- Closes the back of a robot's base and holds every outside connection.
- Datum: the panel's middle, seen from outside, x right, y up.
- Sits in a recess 123.2 × 163.2, corner radius 5.6, 3 deep. M4 threads at x ±56.5, y 0 and ±76.5. The opening behind is 100 × 142, less a tab 48 wide that hangs from the middle of its top edge down to y 59, its face 6 behind the panel.
- Two cable glands M27 at (±27, −46).
- Two air unions M14 at (±27, 4).
- Network socket M22 at (27, 44.5).
- Signal socket with an 18 mm body at (−27, 44.5), held by four M2.5 on a 27 circle, at 45° to x.
- Inside, a holder for two cells is fixed at (0, ±34) and an earth lead at (0, −62).
- Cables get tugged by hand. For service the panel comes off with everything on it.
- Indoors, dry. 600 a year.

This is a flat plate with many round holes, so it is laser cut from 2 mm DC01 and needs no tool. Steel also lets the cell holder and earth lead stand on welded studs, which keeps their screws off the outside. Powder coating follows the welding, with the studs masked: their threads must stay clear, and the earth stud's foot bare, or the panel is not earthed.

At 122 × 162 with 5 mm corners, the plate has 0.6 mm all round in its recess and lies 1 mm below the base's face. Six 4.5 mm holes take the M4 screws.

The threaded fittings pass through holes 0.4 mm larger than their threads: 27.4, 14.4 and 22.4 mm. Each is held by its own nut, so the sheet needs no threads. The signal socket has an 18.4 mm hole and four of 2.9 mm. The glands stand lowest and 54 mm apart, which leaves room for their 32 mm nuts inside the opening.

The part in build123d (millimetres):

```python
"""Rear panel."""

import math
from collections import namedtuple
from build123d import *

def polar(r, angle, about=(0, 0)):
    return (about[0] + r * math.cos(math.radians(angle)), about[1] + r * math.sin(math.radians(angle)))


def circle_of(diameter, count, first=0, about=(0, 0)):
    return [polar(diameter / 2, first + 360 * k / count, about) for k in range(count)]


CLEARANCE = {2.5: 2.9, 3: 3.4, 4: 4.5, 5: 5.5, 8: 9, 10: 10.5}
SHEET = 2
Tapped = namedtuple("Tapped", "points size depth through", defaults=[False])
PANEL_W = 122
PANEL_H = 162
PANEL_R = 5
PANEL_THREADS = Tapped([(x, y) for x in (-56.5, 56.5) for y in (-76.5, 0, 76.5)], 4, 7.2)
PORT_X, GLAND_Y, UNION_Y, SOCKET_Y = 27, -46, 4, 44.5  # on the panel, from its middle
GLANDS, REAR_UNIONS = [(-PORT_X, GLAND_Y), (PORT_X, GLAND_Y)], [(-PORT_X, UNION_Y), (PORT_X, UNION_Y)]
REAR_USER, REAR_NETWORK = (-PORT_X, SOCKET_Y), (PORT_X, SOCKET_Y)
GLAND_THREAD = 27
UNION_THREAD = 14
NETWORK_THREAD = 22
USER_BODY = 18
PORT_PLAY = 0.4
USER_SCREW_CIRCLE = 27
USER_SCREWS = circle_of(USER_SCREW_CIRCLE, 4, 45, REAR_USER)


def outline(corners):
    """A polygon; a third number rounds that corner."""
    with BuildSketch() as sketch:
        with BuildLine():
            Polyline([c[:2] for c in corners], close=True)
        make_face()
        for x, y, *radius in corners:
            if radius:
                fillet(sketch.vertices().sort_by_distance((x, y, 0))[0], radius[0])
    face = sketch.face()
    return face if face.normal_at().Z > 0 else -face


def rounded(width, height, radius, at=(0, 0)):
    return Pos(*at) * outline([(x * width / 2, y * height / 2, radius) for x, y in ((1, 1), (-1, 1), (-1, -1), (1, -1))])


def perforated(face, *groups):
    """A flat outline with round holes: (points, diameter), ..."""
    with BuildSketch() as sketch:
        add(face)
        for points, diameter in groups:
            with Locations(*points):
                Circle(diameter / 2, mode=Mode.SUBTRACT)
    return sketch.face()


def rear_panel_flat():
    return perforated(rounded(PANEL_W, PANEL_H, PANEL_R), (PANEL_THREADS.points, CLEARANCE[4]), (GLANDS, GLAND_THREAD + PORT_PLAY),
                      (REAR_UNIONS, UNION_THREAD + PORT_PLAY), ([REAR_NETWORK], NETWORK_THREAD + PORT_PLAY), ([REAR_USER], USER_BODY + PORT_PLAY),
                      (USER_SCREWS, CLEARANCE[2.5]))


with BuildPart() as panel:
    extrude(rear_panel_flat(), SHEET)

result = panel.part
```
